In the base of a delivery robot, a steel deck stands parallel above a chassis plate. This column is one of four that hold the two apart.

- Distance between the plates' faces: 175.04 mm. The deck also rests on four guide rods of that same length.
- Each plate has a 6.6 mm hole on the column's axis. The chassis plate is 12.7 mm thick and the deck 4.76 mm.
- Load along the axis: up to 300 N, from the body's weight and a person pushing at the top.
- The deck must come off again for service, from above, with the column left standing.
- Dry indoor use; 6,000 a year.

The load is small, so length and end faces matter more than strength. I take 16 mm round bar in aluminium 6061-T6, cut and faced to 175.04 mm to match the guide rods; a longer column would lift the deck off them.

The 6.6 mm holes suit M6, so each end has an M6 thread 16 mm deep in a hole drilled to 20 mm. An M6 x 25 screw through the chassis plate engages 12.3 mm, and an M6 x 16 through the deck 11.2 mm. Both end inside the thread. With a screw of its own at each end, the column stays on the chassis when the deck is lifted.

Round the thread the ring has about 173 mm² of section, so 300 N gives under 2 MPa. The 16 mm diameter leaves 5 mm of metal round the thread and a seat wider than the plates' holes. A 0.5 mm chamfer takes the burr off each end, so that the faces sit flat.

CAD program (FreeCAD, mm):

```python
"""Deck standoff."""

import FreeCAD as App
import Part
from FreeCAD import Vector

PLATE = 12.7
HEAVY = 4.76
WALL = 3
END_THREAD = 16
END_HOLE = 20
SKIRT_Z = 30
FLOAT_GAP = 0.5
CHASSIS_Z = SKIRT_Z + WALL + FLOAT_GAP
CHASSIS_TOP = CHASSIS_Z + PLATE
DECK_TOP = 226
DECK_Z = DECK_TOP - HEAVY
STANDOFF_H = DECK_Z - CHASSIS_TOP
STANDOFF_D = 16
d = STANDOFF_D
length = STANDOFF_H

bar = Part.makeCylinder(d / 2, length)
bar = bar.makeChamfer(0.5, [e for e in bar.Edges if isinstance(e.Curve, Part.Circle)])
for base, axis in (
    (Vector(0, 0, 0), Vector(0, 0, 1)),
    (Vector(0, 0, length), Vector(0, 0, -1)),
):
    bar = bar.cut(Part.makeCylinder(6 / 2, END_THREAD, base, axis))
    bar = bar.cut(Part.makeCylinder(5 / 2, END_HOLE, base, axis))

result = bar
Part.show(result)
```
